When a space tug reaches orbit, its folded solar wing must swing up through 90 degrees by itself and press on its stop. This spring drives the hinge at the wing's root.

- Hinge pin: 8 mm, through the spring.
- Room on the pin: 23 mm along it and 18 mm across, in a window of the wing's yoke.
- One end bears on the hinge's fixed wall, the other on a floor in the yoke. With the wing open these two directions stand at 90 degrees. Measured from the pin's axis, the wall reaches 16 mm and the floor 31 mm.
- Torque: at least 0.25 N m with the wing open, to beat cable loops and friction; at most 1.2 N m when folded.
- A damper of 2 N m s/rad slows the motion; opening should take a few seconds.
- It waits folded for months and opens a few dozen times in tests.
- 12 a year.

The torque may change by a factor of less than five over 90 degrees, so the spring has to be soft and wound well past the open position. A coil round the pin does this in the least room.

I wind 2 mm spring steel wire to a mean diameter of 12 mm; fitted, with the wing open, it has 8.25 turns. Its rate is 206,000 x 2⁴ / (64 x 12 x 8.25) = 520 N mm/rad. Wound 30 degrees further open than it sits, it gives 0.27 N m with the wing open and 1.1 N m folded. So it must be made with 8.17 turns and its legs at 120 degrees; the program draws it fitted, and a spring made to that shape would give no torque with the wing open. Against the damper alone that takes about 5 s.

The quarter turn sets the legs at 90 degrees, as the two surfaces ask. Folded, the yoke's leg presses with 50 N at 22 mm, and the other with 68 N at the wall's end, 16 mm out. The coil is 22 mm long and 14 mm across. Folding tightens its bore from 10 to about 9.6 mm, still clear of the pin. Folded, the wire sees about 1,400 MPa in bending, so storage may cost some torque and should be tested.

CAD program (CadQuery, mm):

```python
"""Root spring, drawn as fitted with the wing open. Free, it has 8.17 turns and its legs stand at 120 degrees."""

import math
import cadquery as cq

ROOT_SPRING = dict(wire=2, radius=6, pitch=2.4, turns=8.25, leg=22)


def polar(radius, angle):
    return radius * math.cos(math.radians(angle)), radius * math.sin(math.radians(angle))


def torsion_spring(wire, radius, pitch, turns, leg):
    """A coil along z with straight legs; the first leg comes in along +y at x = radius."""
    helix = cq.Wire.makeHelix(pitch, pitch * turns, radius, center=cq.Vector(0, 0, -pitch * turns / 2))
    coil = helix.Edges()[0]
    start, end = coil.startPoint(), coil.endPoint()
    first = cq.Edge.makeLine(start - cq.Vector(0, leg, 0), start)
    last = cq.Edge.makeLine(end, end + cq.Vector(*polar(leg, 360 * turns + 90), 0))
    path = cq.Wire.assembleEdges([first, coil, last])
    return (
        cq.Workplane("XZ", origin=first.startPoint().toTuple())
        .circle(wire / 2)
        .sweep(path, isFrenet=True, transition="transformed")
    )


result = torsion_spring(**ROOT_SPRING)
```
